Between a motor's rear bracket and its encoder board sits this carrier, which also holds the light source. Zero is the bracket's face; distances run rearward, angles anticlockwise as seen from the motor, and fixings are on a 21 mm radius.
- Bracket, up to 100 °C: 16 mm centre hole; M2 threads at 0°, 120° and 240°; a 2 mm reamed hole at 330°.
- Board: front face at 11 mm; held by the same M2 screws; 2 mm holes at 150° and 330°.
- Cover: at least 25 mm inside radius, on a gasket of 24.4 mm inside radius; pillars up to 6.4 mm wide at 60°, 170° and 300°, running outward to its wall.
- Rotor: a 12.5 mm hub through the centre; from 5.5 mm a 20 mm flange; from 7 mm a 34 mm glass disc.
- LED: 4.7 mm body, 4 mm high, on a 5.4 mm flange with side tab and leads. It shines rearward at 14.5 mm radius, 270°, about 1 mm from the disc.

Board and LED must line up with the shaft. 2,000 a year.

At 100 °C the part must keep its shape, so it is PPS with 40 % glass. Moulding forms posts, pegs and the LED's seat in one piece.

A 2 mm plate, 48 mm across, lies on the bracket, with 7 mm notches for the cover's pillars. Its 15.8 mm spigot is loose in the 16 mm hole. Three small ribs stand 0.14 mm out of the spigot, 0.04 mm more than the gap, and are crushed on entry, so the spigot centres whatever the shrinkage. A peg at 330° sets the angle.

Three posts, 5.4 mm across, carry the board at 11 mm, and the M2 screws pass through them. They clear the disc's edge by 1.3 mm. Two thinner posts have 1.96 mm pegs for the board's holes.

The LED stands on the plate in a 5.6 mm pocket, which puts its top at 6 mm, 1 mm from the disc. A slot beside it, 1 mm deeper, takes tab and leads. The 13.4 mm bore leaves 0.45 mm round the hub.

The part in CadQuery (millimetres):

```python
"""Encoder base. The bracket's face is z = 0 and the rear is -z, so the board lies at z = -11."""

import math
import cadquery as cq

LEAD_IN = 0.3
DRAFT, PIN_DRAFT = 1, 0.5  # mouldings, and their core pins
CLEARANCE = {2: 2.4, 2.5: 2.9, 3: 3.4, 4: 4.5, 5: 5.8}
REAR_HOLE = 16
FIXING_R = 21
POST_PLACES = (0, 120, 240)
PILLAR_PLACES = (60, 170, 300)  # unevenly spaced, so that the cover goes on one way only
GUIDE_PLACES, GUIDE_POST_D, GUIDE_HOLE, GUIDE_L = (150, 330), 4, 2, 1.5  # pegs that locate the encoder's board on its base, and the base on the bracket
BOARD_SCREW = 2
PILLAR_ROOM = 7
BASE_D, BASE_T, BASE_BORE, BASE_SPIGOT_L, BASE_PLAY, BOARD_POST_D, BOARD_POST_H = 48, 2, 13.4, 2, 0.2, 5.4, 11
CRUSH_RIB_D, CRUSH, GUIDE_PLAY = 0.8, 0.04, 0.04  # three ribs centre the base's spigot, whatever its shrinkage
TRACK_R, TRACK_ANGLE = 14.5, 270
LED_POCKET_D, LED_HOLDER_D, LED_HOLDER_H, LED_SLOT_W, LED_SLOT_L, LED_RELIEF = 5.6, 8.2, 4.5, 3.4, 8, 1


def polar(radius, angle):
    return (radius * math.cos(math.radians(angle)), radius * math.sin(math.radians(angle)))


def around(radius, angles):
    return [polar(radius, a) for a in angles]


def level(z):
    """A workplane at that z, facing the front."""
    return cq.Workplane("XY", origin=(0, 0, z))


def encoder_outline(notches):
    """The plate in the outline that base and board share, notched at those angles for the cover's pillars."""
    plate = level(-BASE_T).circle(BASE_D / 2).extrude(BASE_T)
    for angle in notches:
        notch = (
            level(-BASE_T)
            .pushPoints([polar(FIXING_R + PILLAR_ROOM / 2, angle)])
            .slot2D(2 * PILLAR_ROOM, PILLAR_ROOM, angle)
            .extrude(BASE_T)
        )
        plate = plate.cut(notch)
    return plate


led = polar(TRACK_R, TRACK_ANGLE)
peg_r = (GUIDE_HOLE - GUIDE_PLAY) / 2

spigot = level(0).circle((REAR_HOLE - BASE_PLAY) / 2).extrude(BASE_SPIGOT_L).faces(">Z").chamfer(LEAD_IN)
ribs = (
    level(0)
    .pushPoints(around((REAR_HOLE - CRUSH_RIB_D) / 2 + CRUSH, POST_PLACES))
    .circle(CRUSH_RIB_D / 2)
    .extrude(BASE_SPIGOT_L - LEAD_IN)
    .faces(">Z")
    .chamfer(LEAD_IN)
)
base = encoder_outline(PILLAR_PLACES).union(spigot).union(ribs)

for angles, d in ((POST_PLACES, BOARD_POST_D), (GUIDE_PLACES, GUIDE_POST_D)):
    posts = (
        level(-BASE_T)
        .pushPoints(around(FIXING_R, angles))
        .circle(d / 2)
        .extrude(BASE_T - BOARD_POST_H, taper=DRAFT)
    )
    base = base.union(posts)

board_pegs = (
    level(-BOARD_POST_H)
    .pushPoints(around(FIXING_R, GUIDE_PLACES))
    .circle(peg_r)
    .extrude(-GUIDE_L)
    .faces("<Z")
    .chamfer(LEAD_IN)
)
bracket_peg = (
    level(0)
    .pushPoints([polar(FIXING_R, GUIDE_PLACES[1])])
    .circle(peg_r)
    .extrude(GUIDE_L)
    .faces(">Z")
    .chamfer(LEAD_IN)
)
led_holder = (
    level(-BASE_T)
    .pushPoints([led])
    .circle(LED_HOLDER_D / 2)
    .extrude(BASE_T - LED_HOLDER_H, taper=DRAFT)
)
base = base.union(board_pegs).union(bracket_peg).union(led_holder)

bore = level(-BASE_T).circle(BASE_BORE / 2).extrude(BASE_T + BASE_SPIGOT_L, taper=-DRAFT)
screw_holes = (
    level(-BOARD_POST_H)
    .pushPoints(around(FIXING_R, POST_PLACES))
    .circle(CLEARANCE[BOARD_SCREW] / 2)
    .extrude(BOARD_POST_H, taper=-PIN_DRAFT)
)
led_pocket = (
    level(-BASE_T)
    .pushPoints([led])
    .circle(LED_POCKET_D / 2)
    .extrude(BASE_T - LED_HOLDER_H, taper=-DRAFT)
)
led_slot = (  # for the LED's tab and leads
    level(LED_RELIEF - BASE_T)
    .pushPoints([polar(TRACK_R + (LED_SLOT_L - LED_SLOT_W / 2) / 2, TRACK_ANGLE)])
    .slot2D(LED_SLOT_L + LED_SLOT_W / 2, LED_SLOT_W, TRACK_ANGLE)
    .extrude(-LED_HOLDER_H, taper=-DRAFT)
)

result = base.cut(bore).cut(screw_holes).cut(led_pocket).cut(led_slot)
```
